Four of these hold a 6 kg chaff screen on the back of a radiator, on a mower that shakes and works in dust, and the screen comes off for cleaning; that makes 480 a year. Measured back from an M6 thread in the radiator's side, the screen's folded 2 mm side begins at 19 mm and ends at 127 mm, flush with the radiator's side, while the fan shroud's edge is 18 mm ahead of the thread.

The screen's side and the radiator's side are flush, so a flat strip can bridge them with no fold. It is laser cut from 5 mm S235, 130 mm long and 22 mm wide, and is welded to the screen, so that only the bolt is loose when the screen comes off.

It laps the screen's thin side by 98 mm. That spreads the load over a long weld, where a short tab would work the 2 mm sheet at one spot. At 5 g each strap carries about 75 N, which is little for this section; the thickness gives the bolt a firm seat.

One 6.6 mm hole takes the M6 bolt. The strip ends 13 mm ahead of it, 5 mm short of the shroud. Both ends are fully rounded, so no corner catches a sleeve.

The model, in CadQuery:

```python
"""Screen strap. x points forward and is measured from the machine's origin, which puts the M6 thread at x = -878; the face at z = 0 lies on the radiator and the screen."""

import cadquery as cq

CLEAR = {3: 3.4, 4: 4.5, 5: 5.5, 6: 6.6, 8: 9, 10: 11, 12: 13.5, 14: 15.5, 16: 17.5, 20: 21}  # ISO 273
STRAP_X = (-995, -865)
STRAP_W = 22
STRAP_T = 5
STRAP_BOLT_X = -878

strap = (
    cq.Workplane("XY")
    .moveTo(sum(STRAP_X) / 2, 0)
    .slot2D(STRAP_X[1] - STRAP_X[0], STRAP_W)
    .moveTo(STRAP_BOLT_X, 0)
    .circle(CLEAR[6] / 2)
    .extrude(STRAP_T)
)

result = strap
```
